- Thumb key that opens the flat-sheet spray of a hand shower. Its sign must be readable and must not wear off.
- Datum: the valve stem's axis, x across, y up the handle. Handle's front face at z 13.5.
- Stem: 3 mm peg, end at z 14, ledge at z 11.2 above a 2.4 mm neck. The key must push on without tools.
- Travel: 3.3 mm backward.
- Opening in the handle: x ±13, flaring outward from about y 3 at a radius of 34.
- Keys above and below, at 15.5 mm pitch.
- Guides: two 4.75 mm holes at x ±7.9, tops at z 10.5, floor beneath them at z 1.7. The plate between them lies at z 8.2 and has a 6.3 mm hole round the stem, which the key's snap may enter.
- Load: about 15 to 22 N in use, up to 50 N, often off centre. Nothing pulls on it.
- Soap and hot water. 100,000 a year.

An off-centre thumb would tip a cap held only by a 3 mm peg. Two hollow legs of 4.6 mm therefore run in the guides, one each side. They are 8.3 mm long and end 0.7 mm above the floor at full travel, which leaves room for the gate's scar on one tip.

The key is moulded in ABS. Its top stands 2 mm proud of the handle, with a 1 mm bevel, and 0.3 mm gaps part it from its neighbours. The plate is 1.5 mm thick and rests on the peg's end, so a central press goes straight into the stem.

Two jaws snap under the peg's ledge by 0.24 mm a side. That is a small catch, but nothing pulls on the key, and it lets the jaws strip off the core without a slide. Their strength under a hard, off-centre press has to be tested. Two cheeks steady the peg sideways.

The sign, a long slot with a dashed line, is sunk 0.25 mm, so there is no print to rub off.

CAD program (CadQuery, mm):

```python
"""Blade key."""

import math
import cadquery as cq

DRAFT = 1
SLOPE = math.tan(math.radians(DRAFT))
GATE_CLEAR = 0.7  # room for a gate's scar on a moving piece
SLOT_HALF, SLOT_FLARE = 13, 34
RIB = 1.4
KEY_PITCH, PAUSE_Y = 15.5, 67
BLADE_KEY_Y = PAUSE_Y + 2 * KEY_PITCH
KEY_TOP, KEY_GAP, KEY_BEVEL, KEY_FLARE_Y = 15.5, 0.3, 1, 102.5
KEY_SKIRT = 12
KEY_T = 1.5
LEG_X = 7.9
LEG_D = 4.6
JAW_TIP, JAW_W, JAW_T, JAW_BARB, LEDGE, PEG_D = 10.5, 3, 1.1, 0.24, 11.2, 3  # two jaws snap on the stem's peg
ICON_DEEP, ICON_LINE = 0.25, 0.5  # symbols sunk in the keys
LEG_WALL, LEG_RECESS = 1.15, 0.6
KEY_INSIDE = KEY_TOP - KEY_T
SPRAY_STROKE = 3.3
LID_TOP = 2.3
TEETH_BORE = 6.3  # the plate's hole round the stem; jaws and cheeks dip into it


def level(z):
    return cq.Workplane("XY", origin=(0, 0, z))


def share(z):
    """The key's share of the strip that fills the shell's slot, drawn at height z."""
    half = SLOT_HALF - KEY_GAP - 0.1
    end = (KEY_PITCH - KEY_GAP) / 2
    start = KEY_FLARE_Y - BLADE_KEY_Y
    middle = (start + end) / 2

    def flare(y):
        radius = SLOT_FLARE + 1
        return half + radius - math.sqrt(radius**2 - (y - start) ** 2)

    return (
        level(z)
        .moveTo(-half, -end)
        .lineTo(half, -end)
        .lineTo(half, start)
        .threePointArc((flare(middle), middle), (flare(end), end))
        .lineTo(-flare(end), end)
        .threePointArc((-flare(middle), middle), (-half, start))
        .close()
    )


cap = share(KEY_SKIRT).extrude(KEY_TOP - KEY_SKIRT).faces(">Z").edges().chamfer(KEY_BEVEL)
cap = cap.cut(share(KEY_SKIRT).offset2D(-1.1).extrude(KEY_INSIDE - KEY_SKIRT))

# legs
length = KEY_INSIDE - (LID_TOP - LEG_RECESS + SPRAY_STROKE) - GATE_CLEAR
outer, inner, narrowing = LEG_D / 2, LEG_D / 2 - LEG_WALL, length * SLOPE / 2
leg = (
    cq.Workplane("XZ", origin=(LEG_X, 0, 0))
    .polyline([
        (inner, KEY_INSIDE),
        (inner + narrowing, KEY_INSIDE - length),
        (outer - narrowing, KEY_INSIDE - length),
        (outer, KEY_INSIDE),
    ])
    .close()
    .revolve(360, (0, 0), (0, 1))
)

# jaws
r = PEG_D / 2
jaw = (
    cq.Workplane("YZ")
    .polyline([
        (r, KEY_INSIDE),
        (r, LEDGE),
        (r - JAW_BARB, LEDGE - 0.2),
        (r - JAW_BARB, LEDGE - 0.35),
        (r, JAW_TIP),
        (r + JAW_T, JAW_TIP),
        (r + JAW_T, KEY_INSIDE),
    ])
    .close()
    .extrude(JAW_W / 2, both=True)
)

# two cheeks hold the peg sideways, and stiffen the key
reach = TEETH_BORE / 2 - 0.2
cheek = (
    cq.Workplane("XZ")
    .polyline([
        (r, KEY_INSIDE),
        (r, LEDGE + 0.3),
        (r + 0.2, LEDGE),
        (reach, LEDGE),
        (reach, KEY_INSIDE),
    ])
    .close()
    .extrude(RIB / 2, both=True)
)

cap = (
    cap.union(leg)
    .union(leg.mirror("YZ"))
    .union(jaw)
    .union(jaw.mirror("XZ"))
    .union(cheek)
    .union(cheek.mirror("YZ"))
)

symbol = (
    level(KEY_TOP)
    .slot2D(12.5, 3)
    .slot2D(12.5 - 2 * ICON_LINE, 3 - 2 * ICON_LINE)
    .extrude(-ICON_DEEP)
)
dashes = level(KEY_TOP).rarray(1.6, 1, 6, 1).rect(1, ICON_LINE).extrude(-ICON_DEEP)

result = cap.cut(symbol).cut(dashes)
```
